In this centrifuge the motor pokes up through the floor of the sample chamber, and a broken tube must not drip past it. Heights count from the motor's top face. The motor is 120 mm in diameter, with a central boss 52 mm across and 12 mm high. From -52 mm down it has cooling fins, 140 mm across. The chamber floor, a 1 mm stainless sheet, has its underside at -46 mm and a 136 mm hole round the motor. The motor stands on rubber and sways in that hole; the floor does not. Hanging buckets come within 75 mm of the axis, down to -31 mm. Staff wipe the chamber with 70% ethanol. The part has to come out for service, and 1,000 are needed each year.

A seal between a swaying motor and a fixed floor must give without pulling loose. EPDM stands ethanol and stretches enough to need no clamps.

The upper end is a cap, moulded to 117.4 mm inside for the 120 mm motor, so it grips by stretch. Its neck is 51 mm on the 52 mm boss and rises 7 mm, which keeps liquid on the cap from reaching the shaft.

From there a thin skirt, about 1.3 to 2.2 mm thick, slopes out to the floor. It can flex across the 8 mm gap and stays some 10 mm clear of the buckets. At its foot a groove buttons into the hole. The groove is 0.6 mm wide for a 1 mm sheet and slightly larger than the hole, so it is squeezed both ways. A broad flange lies on the floor above, and a tapered barb below lets the sleeve push in and pull out. Compression moulding suits it, because the barb strips from the tool.

CAD program (OpenSCAD, mm):

```openscad
// Motor sleeve. Stretched over the motor's top; its thin skirt keeps spills in the bowl and lets the motor sway.
// Heights here count from the bench under the centrifuge, so the motor's top face is at z = 160

$fn = 192;

BOWL_FLOOR = 114;
BOWL_HOLE = 68;
MOTOR_R = 60;
MOTOR_TOP = 160;
BOSS_R = 26;
SLEEVE_NECK = BOSS_R - 0.5;

function xy(c) = [c[0], c[1]];
function unit(v) = v / norm(v);

// The points of an arc that rounds corner p, between its neighbours a and b.
function rounded(a, p, b, radius, steps = 16) =
    let (
        u = unit(a - p),
        v = unit(b - p),
        half = acos(u * v) / 2,
        centre = p + unit(u + v) * radius / sin(half),
        start = p + u * radius / tan(half) - centre,
        from = atan2(start[1], start[0]),
        sweep = sign(cross(v, u)) * (180 - 2 * half)
    )
    [for (i = [0:steps])
        let (angle = from + sweep * i / steps)
        centre + radius * [cos(angle), sin(angle)]];

// A face through corners [x, y] or [x, y, radius].
module outline(corners) {
    n = len(corners);
    polygon([
        for (i = [0:n - 1])
            let (c = corners[i])
            each len(c) == 3
                ? rounded(xy(corners[(i + n - 1) % n]), xy(c), xy(corners[(i + 1) % n]), c[2])
                : [c]
    ]);
}

// A body of revolution through corners [r, z] or [r, z, radius].
module turned(corners) {
    rotate_extrude()
        outline(corners);
}

r = MOTOR_R;
top = MOTOR_TOP;
low = BOWL_FLOOR;
hole = BOWL_HOLE;

turned([
    [SLEEVE_NECK, top],
    [r - 1.3, top],
    [r - 1.3, top - 10],
    [hole - 2, low + 3],
    [hole - 2, low - 3],
    [hole - 0.5, low - 3],
    [hole + 1.2, low + 0.2],
    [hole + 0.4, low + 0.2],
    [hole + 0.4, low + 0.8],
    [hole + 6, low + 0.8],
    [hole + 5, low + 3],
    [hole - 0.7, low + 3],
    [r + 2.2, top - 16],
    [r + 2, top + 2, 2],
    [BOSS_R + 2, top + 2, 1],
    [BOSS_R + 2, top + 7],
    [SLEEVE_NECK, top + 7]
]);
```
